We need the bow cross member of a small underwater vehicle. It joins two side rails and carries five units in fresh water. Datum: centreline y = 0, starboard positive; floor z = 0.

- Rails: inner faces at y = ±114, M4 screws through them at z = 86 and 182.
- Sideways thruster, in front: M4 at y = -30 and 6, z = 174.
- Vertical thruster, behind: M4 at y = 0, z = 82 and 118.
- Camera, in front: M4 at y = -32, z = 98 and 138; cable midway.
- Altimeter, 36 mm across, in front: M4 at y = 38, z = 51 and 73; 6 mm cable midway, from a neck 8 mm across that stands 12 mm out of its back.
- Hydrophones, in front: M4 at y = -39 and -21, z = 64; 5 mm cable at y = -30, z = 76.5.

All cable plugs are 14 mm across. Each thruster gives 22 N, 47 mm off the member. Other cables cross the top and need tying points. Stay above z = 35. One a year.

Everything mounts on one plane, so a flat plate does the job: 8 mm 6061-T6, laser cut, drilled in a jig, tumbled and anodised. The thickness leaves 2 mm on each side of the M4 threads in its edges, which are 12 mm deep.

The vertical thruster's moment is 22 x 0.047 = 1.0 N m. Over the 96 mm between the rail screws that is 11 N, shared by two sides.

The plate is 228 mm wide and runs from z = 76 to 192. Tongues reach down to z = 55 for the hydrophones and z = 44 for the altimeter, so the rest needn't be that deep. Three windows take out weight and let water through.

The camera's plug passes a 22 mm hole. The other two cables have 10 mm holes, too small for their plugs, so slots of 7 and 5.6 mm lead in from the edge and the cables are laid in sideways. Four M3 threads in the top edge hold cable ties.

CAD program (build123d, mm):

```python
"""Bow bulkhead. Carries both bow thrusters, the forward camera, the altimeter and the hydrophones.

Drawn flat: x here is the brief's y, y is the brief's z, and z runs aft from the plate's front face.
"""

import math
from collections import namedtuple
from build123d import *

X, Y, Z = Vector(1, 0, 0), Vector(0, 1, 0), Vector(0, 0, 1)
PORT, STARBOARD = SIDES = -1, 1
PITCH = {3: 0.5, 4: 0.7, 5: 0.8, 6: 1, 10: 1.5, 12: 1.75}
TAP_DRILL = {3: 2.5, 4: 3.3, 5: 4.2, 6: 5, 10: 8.5, 12: 10.2}
CLEAR = {3: 3.4, 4: 4.5, 5: 5.5}
RAIL_Y = 114
CROSS_T = 8  # thickness of the plate
EDGE_TAP = 12  # depth of the M4 threads in the edges of plates
BOW_BULKHEAD_ZS = (86, 182)
BOW_BULKHEAD_EDGE = 10
TIE_SCREW_YS = (-80, -5, 40, 96)  # in the bow bulkhead's top edge, for tying cables
FOOT_PITCH = 36
BOW_HEAVE_Z = 100
SWAY_Y = -12
BOW_SWAY_Z = 174
CAMERA_MOUNT = 20
FORWARD_CAMERA = (-32, 118)
ALTIMETER = (38, 62)
ALTIMETER_R = 18
ALTIMETER_MOUNT = 11
BUSH_R, PLUG_WAY_R = 5, 11  # the hole for a split cable bush or the altimeter's neck, and one that lets a plug through
ARRAY = (-30, 64)
ARRAY_BLOCK = (84, 36, 16)
ARRAY_PITCH = 18


def rounded_corner(before, corner, after, size):
    """Start, middle and end of the arc of this radius in a corner; a negative size gives the two ends of a chamfer."""
    a, b = (before - corner).normalized(), (after - corner).normalized()
    half = math.acos(max(-1, min(1, a.dot(b)))) / 2
    if size < 0:
        return [corner - a * size, corner - b * size]
    reach = size / math.tan(half)
    return [corner + a * reach, corner + (a + b).normalized() * (size / math.sin(half) - size), corner + b * reach]


def outline(corners):
    """A face through corners (x, y), or (x, y, size): rounded to that radius, or chamfered if it is negative."""
    spots = [Vector(c[0], c[1]) for c in corners]
    runs = [rounded_corner(spots[k - 1], spots[k], spots[(k + 1) % len(spots)], c[2]) if len(c) > 2 else [spots[k]] for k, c in enumerate(corners)]
    edges = []
    for run, following in zip(runs, runs[1:] + runs[:1]):
        if len(run) > 1:
            edges.append(Edge.make_three_point_arc(*run) if len(run) == 3 else Edge.make_line(*run))
        if (following[0] - run[-1]).length > 1e-6:
            edges.append(Edge.make_line(run[-1], following[0]))
    return Face(Wire(edges))


def window(x0, x1, y0, y1, r=8):
    return outline([(x0, y0, r), (x1, y0, r), (x1, y1, r), (x0, y1, r)])


Bore = namedtuple("Bore", "at along d depth tap tap_depth countersink reamed", defaults=(0, 0, 0, False))


def drilled(d, spots, depth, along=-Z, countersink=0):
    return [Bore(Vector(s), along, d, depth, countersink=countersink) for s in spots]


def tapped(size, spots, depth, along=-Z, drill=None):
    """Blind unless the drill's depth is given: the drill then goes two pitches deeper than the tap."""
    return [Bore(Vector(s), along, TAP_DRILL[size], drill or depth + 2 * PITCH[size], size, depth) for s in spots]


def on_face(spots, z):
    return [(u, v, z) for u, v in spots]


def edge_taps(half_width, heights, thickness):
    """M4 threads in both side edges of a cross member."""
    return [h for s in SIDES for h in tapped(4, [(s * half_width, v, thickness / 2) for v in heights], EDGE_TAP, -s * X)]


def cut(holes):
    """Takes the holes out of the piece that is being built. Threads are plain, at their major diameter."""
    tools = []
    for h in holes:
        mouth = Plane(h.at, z_dir=h.along)
        if h.depth > h.tap_depth:
            tools.append(Solid.make_cylinder(h.d / 2, h.depth, mouth))
        if h.tap:
            tools.append(Solid.make_cylinder(h.tap / 2, h.tap_depth, mouth))
        if h.countersink:
            tools.append(Solid.make_cone(h.countersink / 2, h.d / 2, (h.countersink - h.d) / 2, mouth))
    add(tools, mode=Mode.SUBTRACT)


def pair(middle, pitch, upright=False):
    """Two places, side by side or one above the other."""
    return [(middle[0] + (not upright) * s * pitch / 2, middle[1] + upright * s * pitch / 2) for s in SIDES]


BOW_SWAY_SCREWS, BOW_HEAVE_SCREWS = pair((SWAY_Y, BOW_SWAY_Z), FOOT_PITCH), pair((0, BOW_HEAVE_Z), FOOT_PITCH, True)
FORWARD_CAMERA_SCREWS, ALTIMETER_SCREWS = pair(FORWARD_CAMERA, 2 * CAMERA_MOUNT, True), pair(ALTIMETER, 2 * ALTIMETER_MOUNT, True)
ARRAY_SCREWS, ARRAY_CABLE_Z = pair(ARRAY, ARRAY_PITCH), ARRAY[1] + ARRAY_BLOCK[2] / 2 + 4.5
BOW_BULKHEAD_TOP = BOW_BULKHEAD_ZS[1] + BOW_BULKHEAD_EDGE
BOW_BULKHEAD_HOLES = [
    *edge_taps(RAIL_Y, BOW_BULKHEAD_ZS, CROSS_T), *tapped(3, [(y, BOW_BULKHEAD_TOP, CROSS_T / 2) for y in TIE_SCREW_YS], 7, -Y),
    *drilled(CLEAR[4], on_face([*BOW_SWAY_SCREWS, *BOW_HEAVE_SCREWS, *FORWARD_CAMERA_SCREWS, *ALTIMETER_SCREWS, *ARRAY_SCREWS], CROSS_T), CROSS_T)]

low, high, tab = BOW_BULKHEAD_ZS[0] - BOW_BULKHEAD_EDGE, BOW_BULKHEAD_TOP, ALTIMETER[1] - ALTIMETER_R
with BuildPart() as bulkhead:
    with BuildSketch():
        add(outline([(-RAIL_Y, low), (-50, low, 6), (-50, 55, 5), (16, 55, 5), (22, tab, 5), (56, tab, 8), (56, low, 6), (RAIL_Y, low), (RAIL_Y, high), (-RAIL_Y, high)]))
        add([window(18, 96, 92, 178), window(-98, -52, 92, 178), window(-20, 8, 132, 158, 6)], mode=Mode.SUBTRACT)
        with Locations(FORWARD_CAMERA):  # cable ways; a cable whose plug can't pass is laid in through a slot
            Circle(PLUG_WAY_R, mode=Mode.SUBTRACT)
        for spot, width, angle in ((ALTIMETER, 7, 0), ((ARRAY[0], ARRAY_CABLE_Z), 5.6, -90)):
            with Locations(Location(spot, angle)):
                Circle(BUSH_R, mode=Mode.SUBTRACT)
                Rectangle(26, width, align=(Align.MIN, Align.CENTER), mode=Mode.SUBTRACT)
    extrude(amount=CROSS_T)
    cut(BOW_BULKHEAD_HOLES)

result = bulkhead.part
```
